A drone's power board hangs under a hollow frame panel, and the pilot plugs batteries into it from above. Design the support that stands at each of its four screws.

Measured from the panel's underside:
- The bottom skin is 1.5 mm thick, with a 5 mm hole.
- Above it is a space 8 mm high, with a hole in the plastic core that narrows from 6.2 mm at the top to 6.04 mm at the bottom. The top skin closes it without a hole.
- The board's upper face hangs 3.5 mm below the underside. The board is 1.6 mm thick and held by an M3x8 screw from below.
- Plugging and unplugging puts up to 80 N on one support, down or up.
- The support goes in before the top skin is bonded on, and must also keep the skins 8 mm apart.

We need 12,000 a year.

Force comes both ways, so the post bears on both skins instead of hanging on its own glue. It is a stepped sleeve turned from 6061-T6 bar and threaded M3 right through.

The 5.95 mm body is 8 mm long and fills the space between the skins, which sets their distance. A 4.95 mm shank passes the bottom skin and stands out 3.5 mm, so its end sets the board's height. The whole post is 13 mm long.

Pushed down, the shoulder rests on the bottom skin: 80 N on the ring between 5 and 5.95 mm is about 10 MPa. Pulled up, the broad end bears on the top skin over a larger area. Either way a skin is pushed off the core, and its bond to the core must hold: about 3 MPa if only the 1.2 mm wall round the core's hole took the 80 N.

After the board's 1.6 mm, the screw has 6.4 mm of thread in metal. The post is round and would turn with the screw, so its body is glued into the core: tightening to 0.6 N m puts about 1.4 MPa of shear on that glue. Both ends have a chamfer of 0.3 mm: the lower one leads the shank into the holes, the upper one only breaks the edge.

The part in build123d (millimetres):

```python
"""Board post. A threaded sleeve whose shank passes the bottom skin and stands out under it. Its origin lies on its shoulder."""

from build123d import *

SKIN, CORE, GLUE = 1.5, 7.8, 0.1
SLEEVE_H = CORE + 2 * GLUE  # the post's body spans the core and a glue line on each side; the skins are pressed home on it
SLEEVE_D = 4.95
POST_D = 5.95
POST_OUT = 3.5


def rounded(corners):
    """A face through corners (x, y) or (x, y, radius)."""
    face = Face(Wire.make_polygon([(c[0], c[1], 0) for c in corners]))
    face = face if face.normal_at().Z > 0 else -face
    for x, y, radius in (c for c in corners if len(c) > 2):
        face = face.fillet_2d(radius, [face.vertices().sort_by_distance((x, y, 0))[0]])
    return face


def turned(profile):
    """A solid of revolution about Z from (radius, z) corners."""
    with BuildPart() as part:
        with BuildSketch(Plane.XZ):
            add(rounded(profile))
        revolve(axis=Axis.Z)
    return part.part


r, s, end = POST_D / 2, SLEEVE_D / 2, -SKIN - POST_OUT

result = turned([(1.5, end), (s - 0.3, end), (s, end + 0.3), (s, 0), (r, 0), (r, SLEEVE_H - 0.3), (r - 0.3, SLEEVE_H), (1.5, SLEEVE_H)])
```
